On a servo motor's shaft, something must clamp the inner ring of the front bearing and also serve as the shoulder for the customer's pulley. The shaft has an M25 x 0.75 thread from 9.5 to 2 mm in front of the mounting face, and the part has to pass over its 24 mm end to get there. The bearing's inner ring is 33.6 mm across at the rim, faces forward 1 mm behind the mounting face, and has a fixed seal just outside it. A fixed ring with a 34.5 mm bore surrounds the part from 7 to 3 mm in front of the face, and should leave only a narrow gap against dust. The pulley, with a 24 mm bore, needs its seat free from 12 mm outward, and an M8 screw clamps it with up to 16 kN. The spot is open to damp air. 5,000 a year.

The spot is damp and the fine thread has no room for a thick coating, so the nut is stainless steel 303, turned and passivated. Thread and bearing face are cut in one holding, so that it clamps square.

The body is 34 mm across and runs 0.25 mm from the fixed ring. Its 0.3 mm chamfer ends the rear face at 33.4 mm, so it presses on the inner ring and not on the seal. A 28 mm nose reaches 11 mm in front of the mounting face. It covers the end of the thread and gives the pulley a clean shoulder of about 99 mm², which takes 16 kN at some 160 MPa.

All 7.5 mm of the shaft's thread is inside, ten turns. Six 2 mm holes in the front face take a pin spanner, since the ring surrounds the body, and flats would cut into the nose's 1.5 mm wall.

CAD program (CadQuery, mm):

```python
"""Lock nut. M25 x 0.75, turned by a face pin spanner. It clamps the bearing, and its nose covers the thread and takes the thrust of the end screw.
Z points to the rear, toward the bearing; z = 0 is the body's front face, 7 in front of the mounting face."""

import math
import cadquery as cq

EDGE = 0.3
DRILL_POINT = 140
BOSS_H = 7
FRONT_BEARING, FRONT_BEARING_Y = (25, 52, 15, 33.6), 1  # 6205
NUT_D, NUT_NOSE_D, NUT_NOSE_L = 34, 28, 4  # the nose is the shoulder for a pulley or coupling
NUT_L = BOSS_H + FRONT_BEARING_Y
NUT_HOLES, NUT_HOLE_R, NUT_HOLE_D, NUT_HOLE_DEPTH = 6, 15.2, 2, 3


def revolved(points):
    """A half section of points (radius, z), revolved about Z."""
    return cq.Workplane("XZ").polyline(points).close().revolve(360, (0, 0), (0, 1))


def slope(length, draft):
    return abs(length) * math.tan(math.radians(draft))


def point_length(d):
    return slope(d / 2, 90 - DRILL_POINT / 2)


def drilled(d, depth):
    """A blind hole from z = 0 upward, with the drill's point."""
    return revolved([(0, 0), (d / 2, 0), (d / 2, depth), (0, depth + point_length(d))])


NUT_CONTOUR = [(NUT_NOSE_D / 2 - EDGE, -NUT_NOSE_L), (NUT_NOSE_D / 2, EDGE - NUT_NOSE_L), (NUT_NOSE_D / 2, 0),
               (NUT_D / 2 - EDGE, 0), (NUT_D / 2, EDGE), (NUT_D / 2, NUT_L - EDGE), (NUT_D / 2 - EDGE, NUT_L)]

pin_hole = drilled(NUT_HOLE_D, NUT_HOLE_DEPTH).val()
pin_holes = (
    cq.Workplane("XY")
    .polarArray(NUT_HOLE_R, 360 * 0.25 / NUT_HOLES, 360, NUT_HOLES)
    .eachpoint(lambda loc: pin_hole.moved(loc))
)

nut = revolved([(FRONT_BEARING[0] / 2, -NUT_NOSE_L), *NUT_CONTOUR, (FRONT_BEARING[0] / 2, NUT_L)]).cut(pin_holes)

result = nut
```
